The left palm of a robot that shakes hands and holds 2 kg carries four finger units, a thumb and a cover on its back; 40 are made a year. From the underside of the wrist plate above it, at the point under the crossing of the wrist's axes, with x toward the back of the hand and y toward the little finger, M3 screws come down at x -12, y ±9 and x 8, y ±15; the finger units have beds 13 mm wide at y ±10 and ±30, from 28 to 68 mm down, their floors at x -7.8 with an M3 thread 58 mm down, and the back cover has M3 threads at x 11, at y ±20, 60 mm down, and y 0, 38 mm down; its edge runs across from y -20 to 20 at 14 mm down, widens to ±27 at 40 mm and passes the palm's sides at 56 mm. The thumb's servo, 13 mm across and 30 mm long, stands upright at x -14.5, y -22, held by an M3 screw at x -4, with a 4 mm shaft to 48 mm down that swings an arm lying 32 to 41 mm down. Three 1.2 mm leads come down through the plate at x 12.5, y 0, and run on under the back cover from finger to finger and to the thumb's servo.

Slots, a blind servo bore and holes from three sides meet in a rounded body. Sintered nylon powder makes that in one piece with no tool, which suits 40 a year.

Each finger unit slides from the finger end into its own slot, 13.4 mm wide, and one screw from the palm side holds it, with 2 mm of nylon under its head. A damaged finger can so be changed alone. The ribs between the slots are 6.6 mm wide. They rise to the back cover as bosses, and its three long screws run through them from the palm side.

The thumb's servo slides into a 13.2 mm bore from above, inside a rounded ball of the thumb. Below it a 9.5 mm high slot lets the arm swing, and the shaft runs on into a 4.2 mm hole under the slot. It is held on both sides of the arm, so a squeeze on the thumb doesn't just bend it. Threads in nylon would wear, so the wrist's and servo's screws get 4 mm holes for metal inserts.

The leads come down through a 5 mm hole, which leaves 1 mm of nylon toward the back of the hand at its upper end. A 6 mm hole would leave only 0.5 mm, too thin to sinter soundly. The three leads together are 2.6 mm across, so they pass easily. A second 5 mm hole, 19 mm down, takes the thumb's leads from under the back cover into the servo's bore.

CAD program (CadQuery, mm):

```python
"""Left palm. The origin is the crossing of the wrist's axes, 28 above the palm's top, from which the brief counts its depths."""

import math
import cadquery as cq

CLEARANCE = {2: 2.4, 2.5: 2.9, 3: 3.4, 4: 4.5, 5: 5.5, 6: 6.6, 8: 9}
HEAD = {2: (3.8, 1.5), 2.5: (4.5, 2), 3: (5.5, 2.5), 4: (7, 3), 5: (8.5, 4), 6: (10, 5), 8: (13, 6)}  # ISO 4762: head diameter, key
HAND_TOP = -22
HAND_BASE = 6
HAND_CABLE = 12.5
PALM_SCREWS = [(-12, 9), (-12, -9), (8, 15), (8, -15)]
KNUCKLE_Z, FINGER_Y, PALM_END = -108, (-30, -10, 10, 30), 12
FINGER_GAP = 0.25
PUSHER_LENGTH = 40
BASE_FLOOR, BASE_WIDE, BASE_SCREW = -7.8, 13, 22  # each finger has a base of its own, screwed into a slot of the palm
BACK_BOSSES = [(-20, -88), (20, -88), (0, -66)]
BOSS_FOOT = 11
BOSS_SCREW = 25
THUMB_AXIS = (-14.5, -22)
THUMB_ARM = (-69, -60)
THUMB_SERVO = (13, 30)
SERVO_EAR = (10.5, 1.5)

# A smooth body in two halves. Rows are (z, x0, x1, y0, y1, n): n is 2 for an ellipse, more for a fuller section, or a pair for the two halves.
PALM = ((-96, -14, 18.5, -42, 42, (4.5, 5)), (-75, -16, 19, -42, 42, (4, 5)), (-55, -18, 19, -41, 41, (3.6, 5)), (-40, -18, 18, -38, 35, (3.5, 4.5)), (-28, -18, 16, -33, 26, 3.5))
PART = 1  # the halves part across x here
STEP = 6  # between sections
POINTS = 25  # on each half section
WRIST_BAND, BACK_WALL, BACK_EDGE = -42, 1.5, ((46, -110), (46, -88), (27, -68), (20, -42, 8))  # half the outline of the hand's back: y, z


def running(steps):
    """The way run at the start and after each step."""
    run = [0]
    for step in steps:
        run.append(run[-1] + step)
    return run


def even(rows, step):
    """Rows at even steps, on curves that pass through the given ones and never overshoot them."""
    flat = [(*r[:5], *(r[5] if isinstance(r[5], tuple) else (r[5], r[5]))) for r in rows]
    steps = [math.hypot(b[0] - a[0], max(abs(v - u) for u, v in zip(a[1:5], b[1:5]))) for a, b in zip(flat, flat[1:])]
    rates = [[(v - u) / h for u, v in zip(a, b)] for a, b, h in zip(flat, flat[1:], steps)]
    slopes = [rates[0], *([2 * p * q / (p + q) if p * q > 0 else 0 for p, q in zip(a, b)] for a, b in zip(rates, rates[1:])), rates[-1]]
    run, out, count = running(steps), [], max(round(sum(steps) / step), 6)
    for i in range(count + 1):
        s = i * run[-1] / count
        k = min(sum(r <= s for r in run) - 1, len(steps) - 1)
        t, h = (s - run[k]) / steps[k], steps[k]
        out.append([(1 + 2 * t) * (1 - t) ** 2 * a + t * (1 - t) ** 2 * h * p + t * t * (3 - 2 * t) * b + t * t * (t - 1) * h * q for a, b, p, q in zip(flat[k], flat[k + 1], slopes[k], slopes[k + 1])])
    return out


def spread(fine, count):
    """Points at even steps along a line of many."""
    run = running(math.dist(a, b) for a, b in zip(fine, fine[1:]))
    out = [fine[0]]
    for k in range(1, count - 1):
        s = run[-1] * k / (count - 1)
        i = sum(r <= s for r in run) - 1
        out.append([a + (b - a) * (s - run[i]) / (run[i + 1] - run[i]) for a, b in zip(fine[i], fine[i + 1])])
    return [*out, fine[-1]]


def net(side, inset=0):
    """Sections of one half, each a list of points, inset from the outer surface."""
    grid = []
    if inset:
        outer = net(side)
        for i, row in enumerate(outer):
            grid.append([])
            for j, p in enumerate(row):
                along = row[j + 1] - row[j - 1] if 0 < j < len(row) - 1 else cq.Vector(side if j == 0 else -side, 0, 0)
                out = cq.Vector(along.y, -along.x, 0).normalized() * side
                up = outer[min(i + 1, len(outer) - 1)][j] - outer[max(i - 1, 0)][j]
                grid[-1].append(p - out * (inset * min(math.hypot(1, up.dot(out) / up.z), 5)))
        return grid
    turns = [math.pi * (1 - i / 199) for i in range(200)]
    for z, x0, x1, y0, y1, *n in even(PALM, STEP):
        deep, power, half = (x0, x1)[side > 0] - PART, 2 / n[side > 0], (y1 - y0) / 2
        fine = [(half + math.copysign(half * abs(math.cos(t)) ** power, math.cos(t)), round(abs(math.sin(t)), 9) ** power * deep) for t in turns]
        grid.append([cq.Vector(PART + v, y0 + u, z) for u, v in spread(fine, POINTS)])
    return grid


def curve(points):
    return cq.Edge.makeSpline(points, parameters=list(range(len(points))))


def filled(side, inset=0):
    """One half as a solid."""
    sections = [cq.Wire.assembleEdges([curve(a), cq.Edge.makeLine(a[-1], a[0])]) for a in net(side, inset)]
    return cq.Workplane(obj=cq.Solid.makeLoft(sections))


def block(x0, x1, y0, y1, z0, z1):
    return cq.Workplane("XY", origin=(x0, y0, z0)).box(x1 - x0, y1 - y0, z1 - z0, centered=False)


def from_front(x):
    """Workplane across x for holes that go towards the hand's back, with -y and z as its axes."""
    return cq.Workplane(cq.Plane(origin=(x, 0, 0), xDir=(0, -1, 0), normal=(-1, 0, 0)))


PALM_TOP = HAND_TOP - HAND_BASE
top = cq.Workplane("XY", origin=(0, 0, PALM_TOP))
(tx, ty), (low, high), end, half = THUMB_AXIS, THUMB_ARM, KNUCKLE_Z + PALM_END, BASE_WIDE / 2 + 0.2

edge = [(y + 0.2, z + 0.2) for y, z, *_ in BACK_EDGE]
back = (
    cq.Workplane("YZ")
    .polyline(edge + [(-y, z) for y, z in edge[::-1]])
    .close()
    .extrude(30)
    .edges("|X")
    .edges(">Z")
    .fillet(BACK_EDGE[-1][2])
)
# ball of the thumb
ball = (
    cq.Workplane("XY", origin=(tx, ty, low - 11))
    .circle(17 / 2)
    .extrude(PALM_TOP - low + 11)
    .faces("<Z")
    .edges()
    .chamfer(4)
)

palm = (
    filled(1)
    .cut(filled(1, BACK_WALL).intersect(block(0, 30, -60, 60, -120, WRIST_BAND)))
    .cut(back)
    .union(filled(-1))
    .union(ball)
)
for y, z in BACK_BOSSES:
    palm = palm.union(block(0, BOSS_FOOT, y - 3.3, y + 3.3, z - 5, z + 5))
for y in FINGER_Y:
    palm = palm.cut(block(BASE_FLOOR, 1.5, y - half, y + half, end - 1, end + PUSHER_LENGTH))

# the heads of the fingers' screws bear in the palm
palm = (
    palm.copyWorkplane(from_front(BASE_FLOOR - 2 - 10))
    .pushPoints([(-y, KNUCKLE_Z + BASE_SCREW) for y in FINGER_Y])
    .cboreHole(CLEARANCE[3], HEAD[3][0] + 0.5, 10, 12)
)
palm = palm.cut(block(-30, BASE_FLOOR + 0.2, -60, ty + 9, low - FINGER_GAP, high + FINGER_GAP))  # the thumb swings in here
palm = (
    palm.copyWorkplane(top)
    .pushPoints([(tx, ty)])
    .cboreHole(4.2, THUMB_SERVO[0] + 0.2, THUMB_SERVO[1], PALM_TOP - low + 8)
)
palm = palm.copyWorkplane(top).pushPoints([*PALM_SCREWS, (tx + SERVO_EAR[0], ty)]).hole(4, 7)
palm = (
    palm.copyWorkplane(from_front(BOSS_FOOT - 40))
    .pushPoints(BACK_BOSSES)
    .cboreHole(CLEARANCE[3], HEAD[3][0] + 0.5, 40 - BOSS_SCREW + 4, 40)
)
palm = palm.copyWorkplane(top).pushPoints([(HAND_CABLE, 0)]).hole(5, 20)  # way for the leads; it leaves a wall of 1 at the top
palm = palm.copyWorkplane(cq.Workplane("YZ", origin=(2, 0, 0))).pushPoints([(ty, WRIST_BAND - 5)]).hole(5, 13)  # and on to the thumb's servo

result = palm
```
